- Last gear and output shaft of a servo. It turns the arm with up to 2.46 N m while the arm pulls sideways with 196 N at z 21.1.
- Datum: lower end of the shaft, z up.
- Bearings with 6 mm bore: z 0.2 to 2.7 and z 14.3 to 16.8.
- Seal: 6 x 0.8 ring at z 17 to 17.9. No water may pass through the shaft.
- Driving pinion: 9 teeth, module 0.6, 25°, shift +0.2, tip 6.85 mm, 11.1 mm away, z 5.7 to 11.2. Reduction 3.11. The wheel fixed to this pinion, 15.4 mm across, turns beside the shaft at z 11.2 to 14.
- Arm: 25 V teeth with 90° gaps, 5.9 over 5.3 mm, z 19.1 to 23.1; M3 screw 6 mm deep.
- Angle sensor: driven from below by a D-shaped key, 4.2 mm across, flat 1.6 mm from the axis, 2.5 mm long.
- Stop: a 2.5 x 8 mm hardened pin, 5.6 mm off axis, opposite the key's flat, z 5.8 to 13.8.
- Greased. 100,000 a year.

The arm, the gear and the sensor must not slip against each other, so shaft, wheel and spline are one piece. Free-cutting brass suits the volume. It is turned from bar, the spline's gaps are milled, and the wheel is hobbed last.

The wheel has 28 teeth, shifted −0.2 to balance the pinion's +0.2, so the centre distance stays 0.6 × 37/2 = 11.1 mm. Its face is 5.2 mm wide. At stall it carries 2.46/0.0084, about 292 N.

The weakest section in torsion is the 5.2 mm neck under the spline, with the M3 thread inside it. There the shear is 16 × 2460 × 5.2/(π(5.2⁴ − 3⁴)) = 100 MPa, which brass bears.

Shoulders of 6.5 mm locate the bearings. The hub between them can hardly be thicker: the wheel on the pinion passes it at 11.1 − 7.7 − 3.25 = 0.15 mm. The stop pin's hole leaves about 0.7 mm to the tooth roots. The D socket is cut into a 3 mm bore from below. That bore and the screw's hole end 4.4 mm apart, so water cannot pass.

The part in build123d (millimetres):

```python
"""Output gear. The solid's origin is the shaft's lower end; the heights named Z_ count from 22.4 mm below it."""

import math
from build123d import *

Z_TOP = 45.5
EDGE_R = 0.2
LEAD_IN = 0.3
MESH_4 = (0.6, 25, (9, 0.2, 6.85), (28, -0.2, 17.6))  # 292 N at stall: 225 MPa at the root of the brass tooth
BACKLASH = 0.015  # each tooth of the pinions and the output gear is thinner by this
PRESS = 0.01
SLIP = 0.01


def wheel(mesh):
    module, angle, _, (teeth, shift, tip) = mesh
    return module, teeth, shift, angle, tip


def tip_d(gear):
    return gear[4]


def root_d(gear):
    module, teeth, shift = gear[:3]
    return module * (teeth + 2 * shift - 2.5)


Z_FLOOR = 25.1
Z_JOURNAL, Z_OUTPUT, OUTPUT_B, Z_HUB = 22.4, 28.2, 5.2, 36.6
BREAK = 0.1  # chamfer at the mouth of the stop pin's hole
BEARING_D = 6
SPLINE_TEETH, SPLINE_D, SPLINE_ROOT, NECK_D = 25, 5.9, 5.3, 5.2
Z_TRACK, Z_NECK, Z_SPLINE, SPLINE_CHAMFER = 40.3, 40.9, 41.5, 0.35  # the seal's track ends in a cone, and a neck lies under the teeth
ARM_THREAD, ARM_PITCH, ARM_THREAD_L, ARM_DRILL_L, ARM_SINK = 3, 0.5, 6, 7, 3.3
HUB_D, JOURNAL_D, HOLLOW_D, HOLLOW_L = 6.5, BEARING_D - SLIP, 3, 10
SOCKET_D, SOCKET_FLAT, SOCKET_R, SOCKET_L, SOCKET_MOUTH = 4.2, 1.6, 0.8, 2.6, 4.8  # a D socket takes the potentiometer key one way only
STOP_R = 5.6
STOP_D = 2.5


def level(z, base):
    """The plane at height z in a piece whose origin stands at height base."""
    return Plane.XY.offset(z - base)


def gear_outline(gear, thinner=BACKLASH):
    """Involute teeth, one of them centred on +x."""
    module, teeth, shift, angle, _ = gear
    alpha = math.radians(angle)
    pitch, tip, root = module * teeth / 2, tip_d(gear) / 2, root_d(gear) / 2
    base = pitch * math.cos(alpha)
    thickness = module * (math.pi / 2 + 2 * shift * math.tan(alpha)) - thinner

    def half(r):
        a = math.acos(min(base / r, 1))
        return thickness / (2 * pitch) + math.tan(alpha) - alpha - math.tan(a) + a

    def at(r, turn):
        return Vector(r * math.cos(turn), r * math.sin(turn))

    start, step, edges = max(base, root), 2 * math.pi / teeth, []
    radii = [start + (tip - start) * f for f in (0, 0.1, 0.3, 0.6, 1)]
    for a in (k * step for k in range(teeth)):
        for side in (-1, 1):
            edges.append(Edge.make_spline([at(r, a + side * half(r)) for r in radii]))
            if start > root:
                edges.append(Edge.make_line(at(root, a + side * half(start)), at(start, a + side * half(start))))
        edges.append(Edge.make_three_point_arc(at(tip, a - half(tip)), at(tip, a), at(tip, a + half(tip))))
        edges.append(Edge.make_three_point_arc(at(root, a + half(start)), at(root, a + step / 2), at(root, a + step - half(start))))
    face = Face(Wire(edges))
    return face if face.normal_at().Z > 0 else -face


def d_outline(d, flat, corner):
    """A circle with a flat toward +x."""
    with BuildSketch() as outline:
        Circle(d / 2)
        with Locations((flat, 0)):
            Rectangle(d, d, align=(Align.MIN, Align.CENTER), mode=Mode.SUBTRACT)
        if corner:
            fillet(outline.vertices().filter_by_position(Axis.X, flat - 0.001, flat + 0.001), corner)
    return outline.sketch


LOW_SHAFT = [(JOURNAL_D / 2 - EDGE_R, Z_JOURNAL), (JOURNAL_D / 2, Z_JOURNAL + LEAD_IN), (JOURNAL_D / 2, Z_FLOOR), (HUB_D / 2, Z_FLOOR), (HUB_D / 2, Z_OUTPUT)]
TOP_SHAFT = [(HUB_D / 2, Z_OUTPUT + OUTPUT_B), (HUB_D / 2, Z_HUB), (JOURNAL_D / 2, Z_HUB), (JOURNAL_D / 2, Z_TRACK), (NECK_D / 2, Z_NECK), (NECK_D / 2, Z_SPLINE),
             (SPLINE_D / 2, Z_SPLINE + LEAD_IN), (SPLINE_D / 2, Z_TOP - SPLINE_CHAMFER), (SPLINE_D / 2 - SPLINE_CHAMFER, Z_TOP)]

base, top = Z_JOURNAL, Z_TOP - Z_JOURNAL
with BuildPart() as shaft:
    with BuildSketch(Plane.XZ), Locations((0, -base)):
        Polygon((0, Z_JOURNAL), *LOW_SHAFT, *TOP_SHAFT, (0, Z_TOP), align=None)
    revolve(axis=Axis.Z)
    with BuildSketch(level(Z_SPLINE, base)), PolarLocations(SPLINE_ROOT / 2, SPLINE_TEETH, 180):
        deep = (SPLINE_D - SPLINE_ROOT) / 2
        Polygon((0, 0), (deep, -deep), (deep, deep), align=None)
    extrude(amount=Z_TOP - Z_SPLINE, mode=Mode.SUBTRACT)

    # Wheel, with the hole of the stop pin
    extrude(level(Z_OUTPUT, base) * gear_outline(wheel(MESH_4)), OUTPUT_B)
    with Locations(level(Z_OUTPUT, base).reverse()), Locations((-STOP_R, 0)):
        CounterSinkHole((STOP_D - PRESS) / 2, STOP_D / 2 + BREAK, counter_sink_angle=90)

    # Thread for the arm's screw
    drill = (ARM_THREAD - ARM_PITCH) / 2
    with BuildSketch(Plane.XZ):
        Polygon((0, top), (0, top - ARM_DRILL_L - drill / math.tan(math.radians(59))), (drill, top - ARM_DRILL_L), (drill, top - ARM_THREAD_L),
                (ARM_THREAD / 2, top - ARM_THREAD_L), (ARM_THREAD / 2, top - (ARM_SINK - ARM_THREAD) / 2), (ARM_SINK / 2, top), align=None)
    revolve(axis=Axis.Z, mode=Mode.SUBTRACT)

    # The lower journal is hollow, and ends in the key's socket
    with BuildSketch(Plane.XZ):
        Polygon((0, 0), (SOCKET_MOUTH / 2, 0), (HOLLOW_D / 2, (SOCKET_MOUTH - HOLLOW_D) / 2), (HOLLOW_D / 2, HOLLOW_L),
                (0, HOLLOW_L + HOLLOW_D / 2 / math.tan(math.radians(59))), align=None)
    revolve(axis=Axis.Z, mode=Mode.SUBTRACT)
    extrude(d_outline(SOCKET_D, SOCKET_FLAT, SOCKET_R), SOCKET_L, mode=Mode.SUBTRACT)

result = shaft.part
```
